A status lamp shines out of the underside of each rear motor bowl on a quadcopter. Please design its window. It should be seen from below and from the side, and must not drop out if its glue fails.

Datum: the bowl's outer underside, on the rotor axis. There is a round hole of 7.1 mm through a floor 1.1 mm thick. Inside, the bowl is 12.9 mm across, and the lamp sits on a board above the hole; the board's underside is 2.8 mm above the datum. The window goes in from inside, before the bowl is closed. It sees vibration, sun and light knocks in handling, but carries no load. We use 600,000 a year.

Clear polycarbonate, injection-moulded in a polished tool, takes knocks that would chip acrylic. It must be a UV-stabilised grade, as plain polycarbonate yellows in the sun.

A flange keeps the window in: it is 8.8 mm across and 0.8 mm thick and lies on the inside of the floor, so the lens can't pass the 7.1 mm hole even without glue. The 7.0 mm barrel leaves 0.05 mm all round. The flange's top, 1.9 mm above the datum, stays 0.9 mm under the lamp's board.

To be seen from the side, the window stands out 2 mm below the bowl as a blunt cone, with its edge rounded to a radius of about 1.8 mm. It is hollow from behind. The walls stay between about 1.0 and 1.25 mm and the end is 1.1 mm thick, so it cools evenly and doesn't sink where the light passes. The hollow widens toward the flange and the cone narrows toward the tip, so both halves of the mould release it without slides. The barrel and the flange's rim have no draft, but they are only 1.1 and 0.8 mm long and shrink away from the polished steel.

The gate is on the flange's rim, hidden inside the bowl.

CAD program (build123d, mm):

```python
"""Rear lens."""

from functools import cache
from build123d import *

ARM_WALL = 1.1
TAIL_LAMP_D = 7
TAIL_FOOT = 2


def outline(points, plane=Plane.XY, at=0, flowing=False):
    """A closed wire; each corner is rounded from its rounding's length along both sides."""
    spots = [plane.from_local_coords((u, v, at)) for u, v, _ in points]
    ends, edges = [], []
    for k, (spot, (_, _, r)) in enumerate(zip(spots, points)):
        back, on = spots[k - 1] - spot, spots[(k + 1) % len(spots)] - spot
        r = min(r, *(w.length * (0.49 if points[j % len(points)][2] else 0.9) for w, j in ((back, k - 1), (on, k + 1))))
        ends.append((spot + back.normalized() * r, spot, spot + on.normalized() * r))
    for (a, corner, b), (c, _, _) in zip(ends, ends[1:] + ends[:1]):
        if (b - a).length > 1e-6:
            edges.append(Edge.make_bezier(a, corner, b) if flowing else Edge.make_tangent_arc(a, corner - a, b))
        edges.append(Edge.make_line(b, c))
    return Wire(edges)


def sketch(points, plane=Plane.XY, at=0):
    return Face(outline([(*p, 0)[:3] for p in points], plane, at))


def shape_of(make):
    """Builds a piece once, and hands out its solid."""
    @cache
    def made(*words):
        solids = make(*words).solids()
        return solids[0] if len(solids) == 1 else Compound(solids)
    return made


@shape_of
def make_rear_lens():
    """The lamp's window, which stands out as a small foot."""
    r = TAIL_LAMP_D / 2
    with BuildPart() as lens:
        revolve(sketch([(0, -TAIL_FOOT), (r - 1.2, -TAIL_FOOT, 1), (r, 0), (r, ARM_WALL), (r + 0.9, ARM_WALL), (r + 0.9, ARM_WALL + 0.8), (r - 1, ARM_WALL + 0.8), (r - 1.1, 0.3), (r - 2, 1.1 - TAIL_FOOT), (0, 1.1 - TAIL_FOOT)], Plane.XZ), Axis.Z)
    return lens.part


result = make_rear_lens()
```
